Between a hub motor's fixed axle and its lamination stack goes a carrier that passes on 6 N m and the winding's heat, at up to 120 °C. From the stack's middle, the stack runs from −13 to 13, with a 31 mm bore and an inward tab 3 wide and 0.7 high. The axle's seat is 17.52 across with a 20 mm shoulder at 1, and its 4 mm key, in line with the tab, stands 1.5 above the bore and overlaps the seat from 2.5. End insulators of 34 mm bore lie on both stack faces. A sensor board rests at 17.3 on three M2 screws on a 25 mm circle, at 90, 180 and 270 degrees from the key; its height above the axle's shoulder sets an encoder gap and must hold within 0.05. Wires leave the axle between −18 and −5.5, and seven of 0.8 mm must reach the near side. We need 12,000 a year.

The wires need open windows and the heat needs metal, which together suggest a casting: A380, die-cast, with the windows cored from both sides and drafted 2 degrees. The cores meet at height 1, where the hub begins.

The outside is turned to 30.94, so the stack slides on and can be bonded. A 33 mm flange stops it and still passes inside the insulator. A groove 3.2 wide takes the tab.

The hub is reamed to 17.5, giving 0.02 of press fit when cold. At 120 °C, 100 degrees warmer, aluminium outgrows the steel axle by 17.5 × 100 × 0.0000103 = 0.018 and leaves only 0.002, so the hub must also be bonded to its seat with retaining compound, and the key backs it up. Three spokes are 7.4 wide and carry the board's posts. The fourth holds the keyway, so it has no screw and is 12 wide, leaving 3.6 to 4 mm of metal between keyway and windows for the hoop force. The key alone would load its flank with 686 N on 11.7 mm², or 59 MPa.

Hub face and post tops are both machined, 16.3 apart, because casting alone wouldn't hold 0.05.

CAD program (FreeCAD, mm):

```python
"""Stator carrier."""

import math
import FreeCAD as App
import Part
from FreeCAD import Vector

LEAD_IN = 0.5
CAST_DRAFT = 3
CARRIER_BORE = 17.5  # lets the axle keep a 17 mm shoulder for its bearing beyond the sensor board
KEY_W = 4
KEYWAY_W = KEY_W + 0.02
KEYWAY_DEPTH = 1.8
KEY_ANGLE = 45
STATOR_BORE = 31
LAMINATION_T = 0.5
LAMINATIONS = 52  # with the end lamination
STACK_Z = LAMINATIONS * LAMINATION_T / 2
STACK_KEY_W = 3
STACK_KEY_H = 0.7
CARRIER_D = STATOR_BORE - 0.06  # the stack slides on, and is bonded with a 180 C retaining compound
CARRIER_FLANGE_D = 33
CARRIER_FAR_Z = -STACK_Z - 1.5
CARRIER_NEAR_Z = STACK_Z + LEAD_IN  # the lead-in lies beyond the last lamination
CARRIER_SKIRT_BORE = 27.2  # this, the hub and the spokes are measured at the hub's far end, where the windows are narrowest
CARRIER_HUB_D = 21.6
CARRIER_HUB_Z = 1  # this face and the posts' tops are turned: they set the encoder's gap
SPOKES = 4
SPOKE_W = 7.4
KEY_SPOKE_W = 12  # it leads the press fit's hoop force round the keyway
RIB_BORE = 24.6
WINDOW_R = 0.7
CORE_DRAFT = 2
POST_D = 4.6
POST_FOOT = 0.4
POST_CIRCLE = 25
POST_ANGLES = [KEY_ANGLE + 360 * k / SPOKES for k in range(1, SPOKES)]  # the spoke that holds both keys has no screw
STACK_GROOVE_W = STACK_KEY_W + 0.2
STACK_GROOVE_DEPTH = STACK_KEY_H + 0.2
LIP_H = 3.8
BOARD_Z = STACK_Z + LIP_H + LAMINATION_T  # on the posts alone, clear of a stack that is one sheet too high
BOARD_SCREW_D = 2
BOARD_SCREW_PITCH = 0.4
POST_TAP_DEPTH = 6
POST_DRILL_DEPTH = 7.3


def polar(radius, degrees):
    return radius * math.cos(math.radians(degrees)), radius * math.sin(math.radians(degrees))


def lean(height, degrees):
    return height * math.tan(math.radians(degrees))


def revolved(points):
    """A closed (x, z) profile, turned about the z axis."""
    corners = [Vector(x, 0, z) for x, z in points]
    face = Part.Face(Part.makePolygon(corners + corners[:1]))
    return face.revolve(Vector(0, 0, 0), Vector(0, 0, 1), 360)


def drilled(d, depth):
    """A blind hole down from z = 0, with the drill's point."""
    return revolved([(0, 0), (0, -depth - lean(d / 2, 31)), (d / 2, -depth), (d / 2, 0)])


def tapped(d, pitch, tap_depth, drill_depth):
    thread = Part.makeCylinder(d / 2, tap_depth, Vector(0, 0, -tap_depth))
    return drilled(d - pitch, drill_depth).fuse(thread).removeSplitter()


def window_corner(radius, outward, angle, half_width, side):
    """Three points of a window's rounded corner, from the spoke's flank to the hub's or the skirt's arc."""
    along = Vector(*polar(1, angle))
    across = Vector(*polar(1, angle + 90 * side))
    reach = radius - outward * WINDOW_R
    offset = half_width + WINDOW_R
    centre = along * math.sqrt(reach ** 2 - offset ** 2) + across * offset
    radial = centre * (outward / reach)
    middle = (radial - across).normalize()
    return centre - across * WINDOW_R, centre + middle * WINDOW_R, centre + radial * WINDOW_R


def window_section(z, before, after):
    """The outline of the window between two spokes, each given by its angle and width."""
    draft = lean(abs(z - CARRIER_HUB_Z), CORE_DRAFT)
    inner = CARRIER_HUB_D / 2 - draft
    outer = CARRIER_SKIRT_BORE / 2 + draft
    a = window_corner(inner, -1, before[0], before[1] / 2 - draft, 1)
    b = window_corner(outer, 1, before[0], before[1] / 2 - draft, 1)
    c = window_corner(outer, 1, after[0], after[1] / 2 - draft, -1)
    d = window_corner(inner, -1, after[0], after[1] / 2 - draft, -1)
    outer_middle = (b[2] + c[2]).normalize() * outer
    inner_middle = (d[2] + a[2]).normalize() * inner
    curves = [
        Part.LineSegment(a[0], b[0]),
        Part.Arc(b[0], b[1], b[2]),
        Part.Arc(b[2], outer_middle, c[2]),
        Part.Arc(c[2], c[1], c[0]),
        Part.LineSegment(c[0], d[0]),
        Part.Arc(d[0], d[1], d[2]),
        Part.Arc(d[2], inner_middle, a[2]),
        Part.Arc(a[2], a[1], a[0]),
    ]
    return Part.Wire([curve.toShape() for curve in curves]).translated(Vector(0, 0, z))


def carrier_windows(mouth):
    """The four windows that the wires pass, widening from the hub's far end to a mouth on either side."""
    spokes = [(KEY_ANGLE, KEY_SPOKE_W), *[(angle, SPOKE_W) for angle in POST_ANGLES]]
    windows = []
    for before, after in zip(spokes, spokes[1:] + spokes[:1]):
        sections = [window_section(z, before, after) for z in (CARRIER_HUB_Z, mouth)]
        windows.append(Part.makeLoft(sections, True, True))
    return Part.makeCompound(windows)


def carrier_room(mouth=CARRIER_FAR_Z):
    """The hollow of the ribbed skirt."""
    radii = [RIB_BORE / 2 - lean(z - CARRIER_FAR_Z, CORE_DRAFT) for z in (mouth, CARRIER_HUB_Z)]
    room = Part.makeCone(*radii, CARRIER_HUB_Z - mouth, Vector(0, 0, mouth))
    return room.fuse(carrier_windows(mouth)).removeSplitter()


def post_places():
    return [polar(POST_CIRCLE / 2, angle) for angle in POST_ANGLES]


def carrier_posts(top=BOARD_Z):
    posts = []
    for x, y in post_places():
        base = Vector(x, y, CARRIER_NEAR_Z)
        height = top - CARRIER_NEAR_Z
        post = Part.makeCone(POST_D / 2, POST_D / 2 - lean(height, CAST_DRAFT), height, base)
        foot = Part.makeCone(POST_D / 2 + POST_FOOT, POST_D / 2 - POST_FOOT, 2 * POST_FOOT, base)
        posts.append(post.fuse(foot).removeSplitter())
    return Part.makeCompound(posts)


far, near, bore, seat = CARRIER_FAR_Z, CARRIER_NEAR_Z, CARRIER_BORE / 2, CARRIER_D / 2
carrier = revolved([
    (bore + LEAD_IN, far), (CARRIER_FLANGE_D / 2, far), (CARRIER_FLANGE_D / 2, -STACK_Z), (seat, -STACK_Z), (seat, near - 0.3), (seat - 0.3, near),
    (bore, near), (bore, CARRIER_HUB_Z + LEAD_IN), (bore + LEAD_IN, CARRIER_HUB_Z),
])
carrier = carrier.cut(carrier_room())
carrier = carrier.cut(carrier_windows(near))
carrier = carrier.fuse(carrier_posts()).removeSplitter()

screw_hole = tapped(BOARD_SCREW_D, BOARD_SCREW_PITCH, POST_TAP_DEPTH, POST_DRILL_DEPTH)
for x, y in post_places():
    carrier = carrier.cut(screw_hole.translated(Vector(x, y, BOARD_Z)))

keyway = Part.makeBox(bore + KEYWAY_DEPTH, KEYWAY_W, 2 * BOARD_Z, Vector(0, -KEYWAY_W / 2, -BOARD_Z))
stack_groove = Part.makeBox(CARRIER_FLANGE_D, STACK_GROOVE_W, 2 * BOARD_Z,
                            Vector(STATOR_BORE / 2 - STACK_GROOVE_DEPTH, -STACK_GROOVE_W / 2, -BOARD_Z))
for slot in (keyway, stack_groove):
    carrier = carrier.cut(slot.rotated(Vector(0, 0, 0), Vector(0, 0, 1), KEY_ANGLE))

result = carrier.removeSplitter()
Part.show(result)
```
